This part holds a brushless motor inside the round plastic head of a model-size aircraft's tower. The head is made in two halves that close round it.

Measured from the motor axis:

- Motor: 28 mm across, with four M3 threads 3.5 mm deep in its base, one pair 16 mm apart and the other 19 mm, crossed at 90° and at 45° to the horizontal. The screws are M3 x 6 with 0.8 mm washers. A 5.5 mm circlip and the shaft end stand 1.5 mm out of the base.
- Head: a groove 2.1 mm wide, open inward from radius 17.5 mm, with a bore of about 21 mm radius. Two keys 1.8 mm wide stand in it, left and right, their tips 35 mm apart.
- Three motor wires, each about 3 mm thick, pass below the axis.
- Cooling air for about 45 W of loss must pass through.
- Torque 0.17 N m, thrust 14 N.

The plate has to carry little force but a good deal of heat, next to plastic that softens near 100 °C. Aluminium sheet spreads that heat, and a flat laser-cut disc needs no tool. It is tumbled and anodised.

The disc is 41 mm across and 2 mm thick, to fit the groove. Two notches 2 mm wide and 3 mm deep take the keys. At about 19 mm radius, the torque puts only 0.17 / (2 × 0.019) = 4.5 N on each.

With 2 mm of plate and a 0.8 mm washer, an M3 x 6 screw enters the motor by 3.2 mm and stops short of the 3.5 mm depth. An 8 mm centre hole clears the circlip. Two 16 x 7 mm slots, the lower one for the wires, and four curved slots let the air through and end about where the gripped rim begins.

The model, in FreeCAD:

```python
"""Motor bulkhead."""

import math
import FreeCAD as App
import Part
from FreeCAD import Vector

MOTOR_HOLES = [(8, 45), (9.5, 135), (8, 225), (9.5, 315)]  # radius, angle: the standard 16 x 19 M3 cross
BULKHEAD_D, BULKHEAD_T, BULKHEAD_KEY = 41, 2, 2
AIR_SLOT_R, AIR_SLOT_W, AIR_SLOT_ARC = 15.5, 4.2, (15, 25)  # in each quarter of the bulkhead: first angle, sweep


def sin(angle):
    return math.sin(math.radians(angle))


def cos(angle):
    return math.cos(math.radians(angle))


def polar(r, angle):
    return Vector(r * cos(angle), r * sin(angle), 0)


def prism(curves):
    wire = Part.Wire([curve.toShape() for curve in curves])
    return Part.Face(wire).extrude(Vector(0, 0, BULKHEAD_T))


def straight_slot(y, length, width):
    r = width / 2
    x = length / 2 - r
    return prism([
        Part.LineSegment(Vector(-x, y - r, 0), Vector(x, y - r, 0)),
        Part.Arc(Vector(x, y - r, 0), Vector(x + r, y, 0), Vector(x, y + r, 0)),
        Part.LineSegment(Vector(x, y + r, 0), Vector(-x, y + r, 0)),
        Part.Arc(Vector(-x, y + r, 0), Vector(-x - r, y, 0), Vector(-x, y - r, 0)),
    ])


def arc_slot(radius, width, start, end):
    r = width / 2
    inner, outer = radius - r, radius + r
    middle = (start + end) / 2
    start_tip = polar(radius, start) + polar(r, start - 90)
    end_tip = polar(radius, end) + polar(r, end + 90)
    return prism([
        Part.Arc(polar(outer, start), polar(outer, middle), polar(outer, end)),
        Part.Arc(polar(outer, end), end_tip, polar(inner, end)),
        Part.Arc(polar(inner, end), polar(inner, middle), polar(inner, start)),
        Part.Arc(polar(inner, start), start_tip, polar(outer, start)),
    ])


MOTOR_SPOTS = [polar(r, angle) for r, angle in MOTOR_HOLES]

bulkhead = Part.makeCylinder(BULKHEAD_D / 2, BULKHEAD_T)
cuts = [Part.makeCylinder(4, BULKHEAD_T)]
for spot in MOTOR_SPOTS:
    cuts.append(Part.makeCylinder(1.7, BULKHEAD_T, spot))
for x in (BULKHEAD_D / 2, -BULKHEAD_D / 2):
    cuts.append(Part.makeBox(6, BULKHEAD_KEY, BULKHEAD_T, Vector(x - 3, -BULKHEAD_KEY / 2, 0)))
for y in (13, -13):  # air above, phase wires below
    cuts.append(straight_slot(y, 16, 7))
first, arc = AIR_SLOT_ARC
for start in (first, 180 - first - arc, 180 + first, -first - arc):
    cuts.append(arc_slot(AIR_SLOT_R, AIR_SLOT_W, start, start + arc))

result = bulkhead.cut(cuts).removeSplitter()
Part.show(result)
```
